Datum: centre of a quadcopter's deck, x to the left, y aft, heights from the deck, in mm.

- The part holds two antennas and the battery leads at the tail.
- Support: two round posts, 6 thick, at (±12, 130), between the deck and a plate 45 above it. The deck's edges are at x = ±17 and its end at y = 137.
- Control antenna: a body 12 x 4 x 4 with a thin rod, 70 long, through it lengthwise. It should lie crosswise behind the deck, with its lead coming from the front.
- Video antenna: hangs straight down beside the deck from a 6.35 threaded jack with an 8 mm hexagon nut; 9 g.
- Two battery leads, 6.3 thick, pass side by side at height 27 and are tied down with a 2.5 wide cable tie.
- No screws are free here.
- Dry outdoor use, vibration; 500 a year.

With no screws to use, the holder slides over the two posts and is shut in between the plates. Its sleeves have 6.4 mm bores and are 44.8 mm tall, so 0.2 mm of play is left in height.

At the foot a block 9 mm high reaches back past the deck. A pocket of 12.4 x 4.4 mm takes the control antenna's body at y = 149, with grooves for the rod and the lead. The pocket is open above, so silicone holds the antenna in it against vibration. On the right, a 3 mm shelf carries the video jack in a 6.6 mm hole at x = -23. That is 6 mm outside the deck's edge, so the nut turns freely below.

Higher up, a 3 mm saddle bridges the sleeves just under the battery leads. Two slots beside them take the cable tie.

Sleeves, grooves and a bridge in one piece would need a complicated mould. At 500 a year it is printed in PA12.

The model, in build123d:

```python
"""Antenna holder. Slides over the tail standoffs, and is shut in between the plates."""

from build123d import *

LEG_H, ARM_T, PLATE_T, STANDOFF_L = 155, 8, 3, 45
Z_ARM = LEG_H + ARM_T
Z_DECK = Z_ARM + PLATE_T
TAIL_POST = (12, 130)
STANDOFF_D = 6
DIPOLE_Y = 149
DIPOLE_Z = Z_DECK + 5
SMA_X = -23
SMA_Y = 136
SHELF_T = 3
POWER_D = 6.3
POWER_Z, POWER_X, SADDLE, TIE_W, TIE_T = Z_DECK + 27, 3.2, (8, 3), 2.5, 1  # the power leads are tied to a saddle between the tail standoffs
UP = (Align.CENTER, Align.CENTER, Align.MIN)


def pair(*points):
    return [(side * x, y) for x, y in points for side in (1, -1)]


def both_sides(half):
    return half + [(-x, y, r) for x, y, r in reversed(half)]


def rounded(corners):
    """A polygon through x, y, each corner with its own radius."""
    with BuildSketch() as sketch:
        with BuildLine():
            FilletPolyline(*[c[:2] for c in corners], radius=[c[2] for c in corners], close=True)
        make_face()
    face = sketch.sketch.face()
    return Sketch([face if face.normal_at().Z > 0 else -face])


x, y = TAIL_POST
with BuildPart() as holder:
    with BuildSketch():
        add(rounded(both_sides([(x + 4.5, y - 4, 3), (x + 4.5, y + 9, 6), (11, DIPOLE_Y + 4, 2)])))
    extrude(amount=9)
    with Locations(*pair(TAIL_POST)):
        Cylinder(4.6, STANDOFF_L - 0.2, align=UP)
    with BuildSketch():
        SlotCenterPoint(((SMA_X - x) / 2, SMA_Y), (SMA_X, SMA_Y), 10)
        with Locations((SMA_X, SMA_Y)):
            Circle(6.2)
            Circle(6.6 / 2, mode=Mode.SUBTRACT)  # for an SMA bulkhead jack
    extrude(amount=SHELF_T)
    with BuildSketch(Plane.XY.offset(POWER_Z - POWER_D / 2 - Z_DECK)):
        with Locations((0, y)):
            Rectangle(2 * x, SADDLE[0])
            with GridLocations(2 * POWER_X + POWER_D + TIE_T, 0, 2, 1):
                Rectangle(TIE_T + 0.6, TIE_W + 0.6, mode=Mode.SUBTRACT)
    extrude(amount=-SADDLE[1])
    with Locations(*pair(TAIL_POST)):
        Hole((STANDOFF_D + 0.4) / 2, 2 * STANDOFF_L)
    with Locations((0, DIPOLE_Y, DIPOLE_Z - Z_DECK - 2)):
        Box(12.4, 4.4, 10, align=UP, mode=Mode.SUBTRACT)
    with Locations((0, DIPOLE_Y, DIPOLE_Z - Z_DECK - 1.2)):
        Box(40, 2.4, 10, align=UP, mode=Mode.SUBTRACT)
        Box(2.4, 24, 10, align=(Align.CENTER, Align.MAX, Align.MIN), mode=Mode.SUBTRACT)

result = holder.part
```
